This link joins a palletizing robot's shoulder to its elbow, 640 mm above, and its weight loads the shoulder drive directly. Distances outward are from the robot's middle plane. The shoulder reducer's output face is at 99 mm, with a 140 mm pilot and twelve M8 threads in three clusters at 41 and 58 mm radius. The elbow reducer's face is at 62 mm, with a 118 mm pilot and six M8 threads on a 100 mm circle; a 132 mm plate for the levelling crank shares those screws on the outer side.

Drive and gravity together reach 1,460 N m at the shoulder. A fixed pad 133 mm ahead of the shoulder axis must stop the link at 72° forward, with 11 kN, and another at 25° back. Both pads stand 12 to 42 mm outward, and the front one's top is 17 mm above the axis. The elbow's folding stop also acts on the link, 32° past square, with its pad 39 mm outward and at a 108 mm lever. With the link upright and the forearm level, 6 mm gauge pins set both zeros: one enters from the turret 134 mm above the shoulder axis, the other joins link and forearm 99 mm ahead of the elbow axis. Two hose brackets, each on two M6 screws 40 mm apart, sit 180 and 470 mm up. Yearly need: 300.

Weight decides the material: A356, sand-cast hollow with walls of about 7 mm. The waist is roughly 155 × 56 mm. As a plain box it has a section modulus near 98,000 mm³, so even the full 1,460 N m gives about 15 MPa. Depth in the plane of swing is what makes this possible.

The reducers bolt to solid floors, 14 mm thick at the hub and 16 mm at the head, inside recesses that open outward for the screws. Their screw holes have seats for O-rings, which keep the grease in.

One lug on the back meets both shoulder pads. Its 11 kN should not rest on a 7 mm skin, so the casting is solid behind it, from skin to skin and down to the hub. A second lug behind the head carries the folding stop's pad. Two windows in the back let the core out. Both reducer seats are finished in one set-up, which keeps the axes parallel.

CAD program (build123d, mm):

```python
"""Lower arm, drawn lying on its side: x forward and y up from the shoulder axis, z outward from the robot's middle plane.

J2 is the shoulder, J3 the elbow.
"""

import functools
from math import asin, atan2, cos, hypot, radians, sin, tan
from typing import NamedTuple
from build123d import *

class Flat(NamedTuple):
    """A machined face: its middle, the way it looks, its diameter or its two sides, and the height cleared."""
    at: tuple
    way: str
    size: object
    clear: float = 5
    corner: float = 11


class Bore(NamedTuple):
    """A stepped bore: its mouth, the way it opens, and steps (diameter, depth from the mouth, FIT or FREE)."""
    at: tuple
    way: str
    steps: list


class Holes(NamedTuple):
    """Like holes: their mouths, the way they open, diameter and depth; sink is a counterbore (d, depth) or a countersink (d, 0)."""
    points: list
    way: str
    d: float
    depth: float
    kind: str = "through"  # or "blind", "tap", "tap through", "ream", "ream through"
    sink: tuple = None
    pitch: float = None  # of a fine blind thread


FIT, FREE = True, False
WAYS = {"+X": (1, 0, 0), "-X": (-1, 0, 0), "+Y": (0, 1, 0), "-Y": (0, -1, 0), "+Z": (0, 0, 1), "-Z": (0, 0, -1)}


def facing(at, way):
    return Plane(origin=at, x_dir=(0, 1, 0) if "X" in way else (1, 0, 0), z_dir=WAYS[way])


def polar(r, angle):
    return r * cos(radians(angle)), r * sin(radians(angle))


def oblong(x0, x1, y0, y1, r):
    return [(x0 + r, y0 + r, r), (x1 - r, y0 + r, r), (x1 - r, y1 - r, r), (x0 + r, y1 - r, r)]


def around(x, y, wide, high, r):
    return oblong(x - wide / 2, x + wide / 2, y - high / 2, y + high / 2, r)


def swung(circles, angle, about=(0, 0)):
    """An outline turned about its origin, which then lies at about."""
    c, s = polar(1, angle)
    return [(about[0] + c * x - s * y, about[1] + s * x + c * y, r) for x, y, r in circles]


def spots(at, way, points):
    return [tuple(facing(at, way).from_local_coords(p)) for p in points]


def ring(at, way, circle, count, start=0):
    """Mouths and way of holes on a bolt circle."""
    return spots(at, way, [polar(circle / 2, start + 360 * k / count) for k in range(count)]), way


def grid(at, way, wide, high=0):
    """Mouths and way of two holes, or of four at a rectangle's corners."""
    return spots(at, way, sorted({(i * wide / 2, j * high / 2) for i in (-1, 1) for j in (-1, 1)})), way


DRAFT, POCKET_DRAFT = 1.2, 2
STOCK = 3  # on machined faces of castings
LEAD_IN = 0.8
PITCH = {3: 0.5, 4: 0.7, 5: 0.8, 6: 1, 8: 1.25, 10: 1.5}
TAP_DRILL = {3: 2.5, 4: 3.3, 5: 4.2, 6: 5, 8: 6.8, 10: 8.5}
FACE_RING_SEAT = {8: (13.5, 1.5), 10: (15.5, 1.5)}  # for a 2 mm O-ring round an M8 screw or an M10 port
SHOULDER_Z = 425
ARM = 640


class Reducer(NamedTuple):
    flange: float
    thick: float
    body: float
    carrier: float
    face: float
    circle: float
    count: int
    screw: int
    seat: float  # outward from the robot's middle plane


J2_GEAR = Reducer(190, 24, 160, 140, 55, 175, 16, 8, 44)
J3_GEAR = Reducer(160, 20, 132, 118, 40, 146, 12, 6, 22)
J2_ZERO_R = 134
ZERO_PIN = 6
J2_FRONT_STOP = 72
J3_FOLD_STOP = 32
PAD = (28, 30, 12)
ARM_LUG_HALF = 15
ARM_LUG_FROM = 125
ARM_LUG_TO = 169
J2_LUG_SPAN = (12, 42)
J2_LUG_TOP = 430
ARM_OUTLINE = [(0, 0, 114), (590, 330, -560), (0, ARM, 92), (-293, 590, -200), (325, 320, 450), (-516, 100, -400)]
ARM_FACE = [(0, 0, 104), (462, 330, -460), (0, ARM, 81), (-283, 570, -205), (346, 320, 452), (-501, 120, -400)]
ARM_OUT, ARM_LEAN, ARM_BEVEL = 131, 0.9, 14  # the outer face leans in toward the elbow
ARM_PARTING, ARM_BACK, ARM_BACK_BEVEL, ARM_WALL = 92, 70, 7, 7
HUB_BACK, HUB_FLOOR, HUB_RECESS, HUB_SKIRT, HUB_STEP = 46, 113, 190, 208, (172, 2)
HEAD_BACK, HEAD_FLOOR, HEAD_RECESS = 56, 78, 152
CLUSTERS = [polar(r, 90 + 120 * k + a) for k in range(3) for r, a in ((58, -17.5), (58, 0), (58, 17.5), (41, 0))]
J3_OUTPUT_CIRCLE = 100
J3_MARK, ZERO_PIN_X, MARK_NOTCH = (94, 74), 99, 11  # the zero mark: x, and its outer face; a pin through it and the forearm sets the zero
BRACKET_SEATS, BRACKET_HOLES = [(-51, 180, 139), (-41, 470, 139)], 40
ARM_WINDOWS = [(-51, 198), (-41, 452)]  # core holes in the back
CORE_HOLE, CORE_COVER, CORE_COVER_HOLES = (66, 22), (100, 34), 86
LUG_FLANK = [((y * cos(radians(J2_FRONT_STOP)) - (J2_LUG_TOP + PAD[2] - SHOULDER_Z) - 3) / sin(radians(J2_FRONT_STOP)), y, 3) for y in (ARM_LUG_FROM + 3, ARM_LUG_FROM + 22)]  # lies flat on the front pad
ARM_LUG = [*LUG_FLANK, (LUG_FLANK[1][0], ARM_LUG_TO - 3, 3), (3 - ARM_LUG_HALF, ARM_LUG_TO - 3, 3), (3 - ARM_LUG_HALF, ARM_LUG_FROM + 3, 3)]
LUG_BACKING = oblong(-22, 34, 90, ARM_LUG_TO + 7, 12)  # solid behind the J2 stop lug: it ties both skins to the hub
FOLD_FACE = -12
FOLD_R = 108
FOLD_Z = 39
FOLD_LUG = swung(oblong(FOLD_FACE - PAD[2] - 24, FOLD_FACE - PAD[2], -FOLD_R - 16, 16 - FOLD_R, 4), -J3_FOLD_STOP, (0, ARM))
ARM_CUTS = {
    "hub recess": Bore((0, 0, ARM_OUT + 3), "+Z", [(HUB_RECESS, ARM_OUT + 3 - HUB_FLOOR - HUB_STEP[1], FREE), (HUB_STEP[0], ARM_OUT + 3 - HUB_FLOOR, FREE)]),
    "head recess": Bore((0, ARM, ARM_OUT - 6), "+Z", [(HEAD_RECESS, ARM_OUT - 16 - HEAD_FLOOR, FREE), (132, ARM_OUT - 6 - HEAD_FLOOR, FIT)]),
    "bracket seats": [Flat(p, "+Z", (80, 44), 5, 6) for p in BRACKET_SEATS],
    "J2 output screws": Holes([(*p, J2_GEAR.seat + J2_GEAR.face) for p in CLUSTERS], "-Z", 9, 18, sink=FACE_RING_SEAT[8]),
    "grease port": Holes([(0, 0, HUB_FLOOR)], "+Z", 10, 18, "tap through"),
    "J3 output screws": Holes(*ring((0, ARM, J3_GEAR.seat + J3_GEAR.face), "-Z", J3_OUTPUT_CIRCLE, 6, 30), 9, 20, sink=FACE_RING_SEAT[8]),
    "bracket screws": Holes([q for p in BRACKET_SEATS for q in grid(p, "+Z", BRACKET_HOLES)[0]], "+Z", 6, 12, "tap"),
    "clamping holes": Holes([q for p in BRACKET_SEATS for q in grid(p, "+Z", 0, 13)[0]], "+Z", 5.5, 24),  # for the screws that hold it on the mill's table
    "skirt": Flat((0, 0, HUB_BACK), "-Z", 232),
    "J2 carrier seat": Bore((0, 0, J2_GEAR.seat + J2_GEAR.face - 9), "-Z", [(J2_GEAR.body + 8, 3, FREE), (J2_GEAR.carrier, 9, FIT)]),
    "head face": Flat((0, ARM, HEAD_BACK), "-Z", 186),
    "mark face": Flat((J3_MARK[0], ARM, HEAD_BACK), "-Z", (36, 40), 5, 8),
    "mark notch": Flat((ZERO_PIN_X + 12, ARM, J3_MARK[1] + 0.5), "-Z", (16, MARK_NOTCH), 19, 4),
    "J3 carrier seat": Bore((0, ARM, HEAD_BACK), "-Z", [(J3_GEAR.carrier, 6, FIT)]),
    "zero pin hole": Holes([(ZERO_PIN_X, ARM, HEAD_BACK)], "-Z", ZERO_PIN, J3_MARK[1] - HEAD_BACK, "ream through"),
    "J2 zero pin hole": Holes([(0, J2_ZERO_R, J2_LUG_SPAN[0] + 1)], "-Z", ZERO_PIN, 10, "ream"),
    "cover seats": [Flat((*p, ARM_BACK - 3), "-Z", (52, 118), 5, 8) for p in ARM_WINDOWS],
    "cover screws": Holes([q for p in ARM_WINDOWS for q in grid((*p, ARM_BACK - 3), "-Z", 0, CORE_COVER_HOLES)[0]], "-Z", 4, 11, "tap through"),
}


def outline(circles, inset=0.0):
    """The face inside a run of circles and their common tangents."""
    circles = [(x, y, r - inset) for x, y, r in circles]
    runs = []
    for (x0, y0, r0), (x1, y1, r1) in zip(circles, circles[1:] + circles[:1]):
        a = atan2(y1 - y0, x1 - x0) - asin((r1 - r0) / hypot(x1 - x0, y1 - y0))
        runs.append((Vector(x0 + r0 * sin(a), y0 - r0 * cos(a)), Vector(x1 + r1 * sin(a), y1 - r1 * cos(a)), Vector(cos(a), sin(a))))
    edges = []
    for (start, end, way), (after, _, _) in zip(runs, runs[1:] + runs[:1]):
        edges += [Edge.make_line(start, end), Edge.make_tangent_arc(end, way, after)]
    return Face(Wire(edges))


def slab(circles, z0, z1, parting=None, edge=(0, 0), on=Plane.XY, draft=DRAFT):
    """An outline from z0 to z1, drafted away from its parting, with radii on its lower and upper edge."""
    levels = [z0, z1] if parting is None or not z0 < parting < z1 else [z0, parting, z1]
    with BuildPart() as body:
        loft([Pos(0, 0, z) * outline(circles, 0 if parting is None else abs(z - parting) * tan(radians(draft))) for z in levels], ruled=True)
        for end, radius in zip((0, -1), edge):
            if radius:
                fillet(body.faces().sort_by(Axis.Z)[end].edges(), radius)
    return on.location * body.part


def turned(profile, on=Plane.XY):
    """A profile of (diameter, z), revolved."""
    with BuildPart() as body:
        with BuildSketch(Plane.XZ):
            Polygon(*[(d / 2, z) for d, z in profile], align=None)
        revolve(axis=Axis.Z)
    return body.part if on == Plane.XY else on.location * body.part


def sleeve(bore, d, z0, z1, on=Plane.XY):
    return turned([(bore, z0), (d, z0), (d, z1), (bore, z1)], on)


def boss(d, z0, z1, parting, at=(0, 0), on=Plane.XY, draft=DRAFT):
    """A round boss, d at its parting and drafted away from it."""
    levels = [z0, parting, z1] if z0 < parting < z1 else [z0, z1]
    profile = [(0, z0), *[(d - 2 * abs(z - parting) * tan(radians(draft)), z) for z in levels], (0, z1)]
    return on.location * Pos(*at) * turned(profile)


def recess(d, floor, mouth):
    """A round cast pocket that opens upward, with draft and a rounded floor."""
    with BuildPart() as pocket:
        add(boss(d, floor, mouth, mouth, draft=POCKET_DRAFT))
        fillet(pocket.faces().sort_by(Axis.Z)[0].edges(), 3)
    return pocket.part


def blend(shapes, radius, above=-1000):
    """Adds shapes to the part that is being built, with a fillet where they meet it above a height."""
    add(shapes)
    fillet([edge for edge in edges(Select.NEW) if edge.center().Z > above], radius)


def bore_profile(bore):
    profile, mouth = [(0, 0)], 0
    for d, depth, fit in bore.steps:
        profile += [(d + 2 * LEAD_IN, -mouth), (d, -mouth - LEAD_IN)] if fit else [(d, -mouth)]
        profile.append((d, -depth))
        mouth = depth
    return profile + [(0, -mouth)]


def drilled_depth(holes):
    """How deep the drill's full diameter goes under a blind thread or a blind reamed hole."""
    return holes.depth + (2 * PITCH[holes.d] if holes.kind == "tap" else 1 if holes.kind == "ream" else 0)


def hole_profile(holes):
    d, profile = holes.d, [(0, 0), (holes.d, 0)]
    if holes.sink:
        wide, deep = holes.sink
        profile = [(0, 0), (wide, 0), (wide, -deep), (d, -deep)] if deep else [(0, 0), (wide, 0), (d, (d - wide) / 2)]
    profile.append((d, -holes.depth))
    if "through" in holes.kind:
        return profile + [(0, -holes.depth)]
    if holes.kind == "blind":
        return profile + [(0, -holes.depth - 0.3 * d)]
    core, deep = d - holes.pitch if holes.pitch else TAP_DRILL[d] if holes.kind == "tap" else d - 0.2, drilled_depth(holes)
    return profile + [(core, -holes.depth), (core, -deep), (0, -deep - 0.3 * core)]


def flat_room(flat):
    with BuildPart() as room:
        with BuildSketch(facing(flat.at, flat.way)):
            if not isinstance(flat.size, tuple):
                Circle(flat.size / 2)
            elif 2 * flat.corner == flat.size[1]:
                SlotOverall(*flat.size)
            else:
                RectangleRounded(*flat.size, flat.corner)
        extrude(amount=flat.clear)
    return room.part


def listed(cuts):
    return [(name, cut) for name, group in cuts.items() for cut in (group if isinstance(group, list) else [group])]


def seats(holes, lift=0.0):
    """A place on each hole's axis, lift above its mouth."""
    return [facing(p, holes.way).offset(lift).location for p in holes.points]


def drill(*patterns):
    """Cuts hole patterns from the part that is being built."""
    tools = [(turned(hole_profile(holes)), seats(holes)) for holes in patterns]
    add([place * tool for tool, places in tools for place in places], mode=Mode.SUBTRACT)


def cast_seat(x, y, z, parting):
    """The place of a pad on the drafted flank of a lug, which looks toward +x."""
    return Pos(x - abs(z - parting) * tan(radians(DRAFT)), y, z) * Rot(0, DRAFT if z < parting else -DRAFT, 0) * facing((0, 0, 0), "+X").location


PAD_THREAD = Holes([(0, 0, 0)], "+Z", 5, 11, "tap")
FOLD_PAD = Pos(0, ARM) * Rot(0, 0, -J3_FOLD_STOP) * cast_seat(FOLD_FACE - PAD[2], -FOLD_R, FOLD_Z, ARM_PARTING)


def machine(cuts):
    """Cuts flats, then bores, then holes from the part that is being built."""
    features = [cut for _, cut in listed(cuts)]
    for flat in (f for f in features if isinstance(f, Flat)):
        add(flat_room(flat), mode=Mode.SUBTRACT)
    for bore in (f for f in features if isinstance(f, Bore)):
        add(turned(bore_profile(bore), facing(bore.at, bore.way)), mode=Mode.SUBTRACT)
    drill(*(f for f in features if isinstance(f, Holes)))


def arm_body(wall=0.0):
    """The curved, bevelled body of the lower arm, or the room inside it."""
    face = Pos(0, 0, ARM_OUT - wall) * Rot(-ARM_LEAN, 0, 0)
    lean = 0.5  # draft from the parting
    with BuildPart() as body:
        loft([Pos(0, 0, ARM_BACK + wall) * outline(ARM_OUTLINE, ARM_BACK_BEVEL + 0.6 * wall),
              Pos(0, 0, ARM_BACK + ARM_BACK_BEVEL + 0.6 * wall) * outline(ARM_OUTLINE, lean + wall),
              Pos(0, 0, ARM_PARTING) * outline(ARM_OUTLINE, wall),
              Pos(0, 0, 0.5 * wall - ARM_BEVEL) * face * outline(ARM_OUTLINE, lean + wall),
              face * outline(ARM_FACE, 0.6 * wall)], ruled=True)
    return body.part


@functools.cache
def lower_arm_blank():
    with BuildPart() as blank:
        add(arm_body())
        add(boss(226, HUB_BACK - STOCK, ARM_PARTING - 4, ARM_PARTING))
        add(boss(182, HEAD_BACK - STOCK, ARM_PARTING - 4, ARM_PARTING, (0, ARM)))
        blend([slab(around(x, y, 68, 32, 10), ARM_PARTING + 12, z + STOCK, ARM_PARTING + 12) for x, y, z in BRACKET_SEATS], 4)
        for x, y in ARM_WINDOWS:
            add(slab(around(x, y, CORE_COVER[1] + 5, CORE_COVER[0] + 5, 18), ARM_BACK - 3 - STOCK, ARM_BACK + 2, ARM_BACK + 2))
        blend(slab(ARM_LUG, J2_LUG_SPAN[0] + 1, ARM_BACK + 2, ARM_BACK + 2, (1.5, 0)), 4)  # J2 stop and zero mark
        add(slab(FOLD_LUG, FOLD_Z - PAD[1] / 2 - 2, ARM_PARTING, ARM_PARTING, (2, 0)))
        blend(slab(around(J3_MARK[0], ARM, 24, 28, 3), HEAD_BACK - STOCK, J3_MARK[1], J3_MARK[1]), 2)
        add([recess(HUB_RECESS - 5, HUB_FLOOR + HUB_STEP[1] + STOCK, ARM_OUT + 5), Pos(0, ARM) * recess(HEAD_RECESS - 5, ARM_PARTING + 1, ARM_OUT)], mode=Mode.SUBTRACT)
        add(turned([(0, HUB_BACK - 5), (HUB_SKIRT, HUB_BACK - 5), (HUB_SKIRT - 3, 86), (HUB_SKIRT - 13, 91), (0, 91)]), mode=Mode.SUBTRACT)
        add(facing((0, ARM, HEAD_BACK), "-Z").location * recess(J3_GEAR.carrier - 5, -STOCK, 5), mode=Mode.SUBTRACT)
    return blank.part


@functools.cache
def lower_arm_room():
    """The cored room between hub and head, with two prints through the back"""
    with BuildPart() as room:
        add(arm_body(ARM_WALL))
        add([sleeve(0, 234, 0, 200), Pos(0, ARM) * sleeve(0, 186, 0, 200)], mode=Mode.SUBTRACT)
        add(slab([(x, y, r + 6) for x, y, r in FOLD_LUG], 0, ARM_PARTING - 4), mode=Mode.SUBTRACT)  # solid under the fold lug
        add(slab(LUG_BACKING, 0, ARM_OUT, ARM_PARTING, draft=-POCKET_DRAFT), mode=Mode.SUBTRACT)
        for x, y in ARM_WINDOWS:
            add(slab(around(x, y, *CORE_HOLE[::-1], 10), ARM_BACK - 36, ARM_BACK + 12, ARM_BACK + 12))
    return room.part


with BuildPart() as arm:
    add(lower_arm_blank())
    add(lower_arm_room(), mode=Mode.SUBTRACT)
    machine(ARM_CUTS)
    add(FOLD_PAD * turned(hole_profile(PAD_THREAD)), mode=Mode.SUBTRACT)

result = arm.part
```
